Design the fixed toothed bar of a machine tool's feed axis. Datums are the bed's seat and the shoulder behind it.

- Pinion: 20 teeth, normal module 4, 20° pressure angle, 19.528° left-hand helix, profile shift +0.2. Its axis is 78.24 mm above the seat. Its teeth reach from 2 mm behind the shoulder's face to 40 mm ahead of it.
- Bed: sixteen M12 screws at 62.5 mm pitch, 13 mm above the seat, and two 18 mm pins 437.5 mm either side of the middle.
- Peak load: 22 kN along the bar in both directions, 7.8 kN sideways and 8.5 kN down.

Each bar covers 1,000 mm of axis, and bars must join without a pitch error. The teeth are greased but open to coolant and swarf. 1,500 a year.

The pinion's data put the rack's pitch line at 78.24 - 42.44 - 0.8 = 35 mm, so the bar is 39 mm high with its tips. It is 39 mm wide, inside the pinion's teeth on both sides. At this helix 75 teeth make exactly 1,000 mm. The ends run parallel to the teeth, halfway through a gap and 0.2 mm short, so a gauge can set the joint.

The stock is sawn 16MnCr5 bar. Screw pockets and teeth are milled, and the bar is case-hardened all round so that it grows evenly. Then four sides, both ends and all flanks are ground, and so are the two pin holes, which shift as the bar grows. The bed's pin holes are drilled and reamed through them once the gauge has set the bar and its screws are tight. Tooth roots have a 1.52 mm radius and pocket floors 0.5 mm, for the quench.

The pockets are 13 mm deep and sink the M12 heads. They end 7 mm below the tooth roots. A 2 mm chamfer on the lower rear edge clears the corner of the bed's shoulder.

The model, in CadQuery:

```python
"""Rack. Along x, its underside on z = 0, the bed's seat; the teeth up, the counterbored face toward -y. y = 0 is the middle of its width, so the shoulder's face is at y = 19.5."""

import math
import cadquery as cq

PRESSURE_ANGLE, ROOT_BLEND = 20, 0.38  # DIN 867; the fillet at a tooth's root, in modules
RACK_MODULE, RACK_TEETH = 4, 75
RACK_L, RACK_W, RACK_H = 1000, 39, 39
RACK_PITCH = RACK_L / RACK_TEETH
RACK_HELIX = math.degrees(math.acos(math.pi * RACK_MODULE / RACK_PITCH))  # 19 deg 31' 42", right hand
RACK_SKEW = RACK_W / 2 * math.tan(math.radians(RACK_HELIX))  # the ends follow the teeth, so that racks butt
RACK_JOINT = 0.4  # air between two racks, so that a gauge sets their pitch
RACK_PITCH_LINE = RACK_H - RACK_MODULE
RACK_HOLES, RACK_HOLE_PITCH, RACK_HOLE_Z = 16, 62.5, 13
RACK_HOLE_D = 14  # for the machine's M12 screws
RACK_POCKET_L, RACK_POCKET_W, RACK_POCKET_DEPTH = 26, 20, 13  # oblong counterbores
RACK_POCKET_R = 0.5  # round their floors, for the quench
RACK_PIN_D = 18
RACK_PIN_X = (RACK_HOLES / 2 - 1) * RACK_HOLE_PITCH  # between the last two screws
RACK_LINE_GAP, RACK_LINE_DEPTH = 16, 0.4  # two vee grooves along the face
RACK_FRONT_CHAMFER, RACK_BACK_CHAMFER = 0.6, 2  # the back one clears the corner of the bed's shoulder


def polar(r, degrees):
    return r * math.cos(math.radians(degrees)), r * math.sin(math.radians(degrees))


slope, step, end = math.tan(math.radians(PRESSURE_ANGLE)), math.pi * RACK_MODULE, (RACK_L - RACK_JOINT) / 2
floor, over = -1.25 * RACK_MODULE, 1.1 * RACK_MODULE
face = cq.Workplane("XZ", origin=(0, -RACK_W / 2, RACK_HOLE_Z))
across_teeth = cq.Plane(
    origin=(0, 0, RACK_PITCH_LINE),
    xDir=(*polar(1, -RACK_HELIX), 0),
    normal=(*polar(1, -RACK_HELIX - 90), 0),
)

corners = [(side * (step / 4 + slope * z), z) for side, z in ((-1, floor), (1, floor), (1, over), (-1, over))]
profile = cq.Sketch().polygon(corners + corners[:1]).vertices("<Y").fillet(ROOT_BLEND * RACK_MODULE)
gap = cq.Workplane("XY").placeSketch(profile).extrude(RACK_L / 4, both=True).val()
gaps = (  # each end is half a gap
    cq.Workplane(across_teeth)
    .rarray(step, 1, RACK_TEETH + 1, 1)
    .eachpoint(lambda loc: gap.moved(loc), True)
)

pocket = (
    cq.Workplane("XY")
    .slot2D(RACK_POCKET_L, RACK_POCKET_W)
    .extrude(-RACK_POCKET_DEPTH)
    .faces("<Z")
    .edges()
    .fillet(RACK_POCKET_R)
    .val()
)
pockets = face.rarray(RACK_HOLE_PITCH, 1, RACK_HOLES, 1).eachpoint(lambda loc: pocket.moved(loc), True)

lines = (
    cq.Workplane("YZ", origin=(0, -RACK_W / 2, RACK_HOLE_Z))
    .rarray(1, RACK_LINE_GAP, 1, 2)
    .polygon(4, 2 * RACK_LINE_DEPTH)
    .extrude(RACK_L, both=True)
)

rack = (
    cq.Workplane("XY")
    .polyline([
        (-end - RACK_SKEW, -RACK_W / 2),
        (end - RACK_SKEW, -RACK_W / 2),
        (end + RACK_SKEW, RACK_W / 2),
        (-end + RACK_SKEW, RACK_W / 2),
    ])
    .close()
    .extrude(RACK_H)
    .faces("<Z").edges("<Y").chamfer(RACK_FRONT_CHAMFER)
    .faces("<Z").edges(">Y").chamfer(RACK_BACK_CHAMFER)
    .cut(gaps)
    .cut(pockets)
    .copyWorkplane(face)
    .rarray(RACK_HOLE_PITCH, 1, RACK_HOLES, 1)
    .hole(RACK_HOLE_D)
    .copyWorkplane(face)
    .rarray(2 * RACK_PIN_X, 1, 2, 1)
    .hole(RACK_PIN_D)
    .cut(lines)
)

result = rack
```
